- Upright plate in the body of a four-tine grapple. It carries one side of two opposite tines and forms one wall of the square core.
- Datum: the slew axis (x) and the core's underside (height).
- Tine pivots: hubs of 65 mm outside diameter at x ±212, height 50; 73 kN each.
- Cylinder pins: bosses with 60 mm spigots at x ±250, height 252; 36 kN each.
- Open stop: a flat bar on each tine, 30 mm below the pivot, sloping 12° down outward and reaching from 95 to 145 mm along the slope; 86 kN.
- Two crossing plates, 12 mm thick, centred at x ±70, slotted from below up to height 133.
- Floor plate at height 0; ring flange at 298.
- Hoses for the crossing tines leave through the middle at heights 255 and 281.
- Outdoors; 600 a year.

One plate carries both opposite ears, so the pull of one tine runs through to the other without a seam at the core. It is laser-cut from 12 mm S355 and welded.

Two slots, 12.3 mm wide and open at the top, run down to height 133. The crossing plates drop into them and the core locates itself before welding. A notch 84 mm wide, from height 153 to the top, lets the hoses out.

The holes are 65.3 and 60.3 mm, which leaves 0.3 mm for hub and spigot to enter. Each ear ends in a toe whose underside slopes 12° and lies flat on the tine's stop bar: 86,000 / (12 x 50) = 143 MPa. A radius of 50 mm leads from the toe into the waist, so the stop load meets no sharp corner. Round the cylinder pin the ear has a radius of 46 mm. A window with rounded corners opens the plate between core and ear.

The part in CadQuery (millimetres):

```python
"""Ear plate. x runs from the slew axis; y is the height over the ground under the open grapple, so the core's underside, the brief's height 0, lies at y = 587."""

from math import acos, atan2, cos, degrees, radians, sin
import cadquery as cq

PIVOT = cq.Vector(212, 637)  # tine pivot: radius, height
BASE_PIN = cq.Vector(250, 839)  # cylinder base: radius, height
WELD_PLAY = 0.3  # spigots in cut holes
NOSE_R = 60
BELLY_SLOPE = 12
STOP_FROM, STOP_W, STOP_T = 95, 50, 30  # the bar that meets the ears when the tine is open
CORE_BOTTOM, CORE_TOP = 587, 885
CORE_NOTCH, CORE_LAP = (84, 740, 8), 720  # hose ways: wide, bottom, corner; where the halving slots meet
EAR_T, EAR_IN, EAR_R = 12, 64, 46
EAR_WINDOW = (112, 195, 690, 843, 25, 42)  # from, to, bottom, top, inner and outer corners
EAR_WAIST, EAR_WAIST_R, EAR_TOE_H = cq.Vector(283, 690), 50, 35  # the toe lies on the stop bar, and is rounded into the waist
EAR_BOSS_SPIGOT = 60
HUB_D = 65


def way(angle):
    return cq.Vector(cos(radians(angle)), sin(radians(angle)))


def bearing(v):
    return degrees(atan2(v.y, v.x))


def tangent(a, ra, b, rb):
    """The normal of the line that touches two circles, left of the line from a to b."""
    return way(bearing(b - a) + degrees(acos((ra - rb) / (b - a).Length)))


BELLY, BELLY_UP = way(-BELLY_SLOPE), way(90 - BELLY_SLOPE)
slot_from = CORE_LAP
slot_to = CORE_TOP

base, (notch, notch_low, notch_r) = BASE_PIN, CORE_NOTCH
toe = [PIVOT + BELLY * x + BELLY_UP * (STOP_T - NOSE_R + up) for x, up in ((STOP_FROM + STOP_W, EAR_TOE_H), (STOP_FROM + STOP_W, 0), (STOP_FROM - 2, 0))]
shoulder = base + tangent(base, EAR_R, EAR_WAIST, 0) * EAR_R
x0, x1, z0, z1, inner_r, outer_r = EAR_WINDOW

window = (
    cq.Workplane("XY")
    .moveTo((x0 + x1) / 2, (z0 + z1) / 2)
    .rect(x1 - x0, z1 - z0)
    .extrude(EAR_T)
    .edges("|Z and >X")
    .fillet(outer_r)
    .edges("|Z and <X")
    .fillet(inner_r)
)

hose_way = (
    cq.Workplane("XY")
    .moveTo(0, (notch_low + CORE_TOP + 2 * notch_r) / 2)
    .rect(notch, CORE_TOP - notch_low + 2 * notch_r)
    .extrude(EAR_T)
    .edges("|Z")
    .fillet(notch_r)
)

half = (
    cq.Workplane("XY")
    .polyline([shoulder, EAR_WAIST, *toe, (PIVOT.x, CORE_BOTTOM), (0, CORE_BOTTOM), (0, CORE_TOP), (base.x, CORE_TOP)])
    .threePointArc(base + way(45) * EAR_R, shoulder)
    .close()
    .extrude(EAR_T)
    .edges("|Z")
    .edges(cq.selectors.NearestToPointSelector((EAR_WAIST.x, EAR_WAIST.y, EAR_T / 2)))
    .fillet(EAR_WAIST_R)
    .cut(window)
)
for at, d in ((PIVOT, HUB_D), (base, EAR_BOSS_SPIGOT)):
    half = half.cut(cq.Workplane("XY").moveTo(at.x, at.y).circle((d + WELD_PLAY) / 2).extrude(EAR_T))
half = half.cut(
    cq.Workplane("XY")
    .moveTo(EAR_IN + EAR_T / 2, (slot_from + slot_to) / 2)
    .rect(EAR_T + WELD_PLAY, slot_to - slot_from)
    .extrude(EAR_T)
)

result = half.union(half.mirror("YZ")).cut(hose_way)
```
